At the right end of a robot's lifting scoop, a block has to hold the scoop plate down on its cross beam and close the side underneath. One is needed for this end.

Measure forward and down from the scoop's rear edge on its underside, and outward from the robot's middle. The beam is a box tube 60 wide and 20 high with 3 mm corner radii. It touches the scoop's underside, is centred 92 forward, and ends at 180.8 outward. The scoop is 8 mm thick and ends at 190 outward. Its two holes for M5 x 20 screws, with 1 mm washers, are at 181 outward, 53 and 132 forward.

With the scoop down, it slopes 38.6° and the datum stands 143 mm above the floor, 2 mm ahead of an upright front plate. Keep 10 mm from that plate and 30 mm above the floor.

A load of 265 N can act on the scoop's front corner, 218 forward, and blows come from the side.

The block hooks under the beam's end, and two screws pull the scoop down onto both. So its inner face, at 175 outward, has a pocket 6 mm deep and 60.2 mm wide, open toward the scoop. The beam enters it with 0.2 mm to spare.

A load at the front corner levers the scoop over the beam's front edge: 265 × 96 / 60 = 424 N under the beam's rear. Spread over about 20 x 6 mm of pocket floor, that is 3.5 MPa. The M5 threads are 12.5 mm deep, and the screws use 11 of them.

Polycarbonate 12 mm thick takes side blows without staying bent, and 6 mm remains behind the pocket. The outline is a trapezoid, 134 mm long at the scoop and 48 deep. With the scoop down, its rear edge stands nearly upright about 20 mm ahead of the front plate, and its front edge lies nearly level, over 40 mm above the floor.

It is routed from sheet with the inner face up, so pocket and outline come from one set-up. The threads follow in the top edge.

The part in CadQuery (millimetres):

```python
"""Right cheek. x runs rearward and y up from the scoop's rear edge on its underside; z = 0 is the inner face, and z points to the robot's middle."""

import math
import cadquery as cq

PITCH = {3: 0.5, 4: 0.7, 5: 0.8, 6: 1.0, 8: 1.25}
CHEEK_T = 12
CHEEK_SCREWS = (53, 132)
CHEEK = [(28, 0), (61, 48), (95, 48), (162, 0)]  # forward from the scoop's rear edge, down from its underside
BEAM_AT = 92
BEAM_W = 60
BEAM_H = 20
BEAM_R = 3
BEAM_TENON = 6
BEAM_PLAY = 0.2


def tapped_hole(d, depth):
    """A blind thread, with its tap drill three pitches deeper."""
    core, bottom = round(d - PITCH[d], 1) / 2, depth + 3 * PITCH[d]
    return (
        cq.Workplane("XY")
        .polyline([(0, 0), (d / 2, 0), (d / 2, -depth), (core, -depth), (core, -bottom), (0, -bottom - core * math.tan(math.radians(31)))])
        .close()
        .revolve(360, (0, 0, 0), (0, 1, 0))
    )


def beam_seat():
    """The room that the scoop's beam takes in the cheek, open toward the scoop."""
    return (
        cq.Workplane("XY")
        .center(-BEAM_AT, BEAM_R - BEAM_H / 2)
        .rect(BEAM_W + BEAM_PLAY, BEAM_H + 2 * BEAM_R)
        .extrude(-BEAM_TENON)
        .edges("|Z")
        .fillet(BEAM_R)
    )


block = (
    cq.Workplane("XY")
    .polyline([(-forward, -down) for forward, down in CHEEK])
    .close()
    .extrude(-CHEEK_T)
    .cut(beam_seat())
)
for forward in CHEEK_SCREWS:
    block = block.cut(tapped_hole(5, 12.5).translate((-forward, 0, -CHEEK_T / 2)))

result = block
```
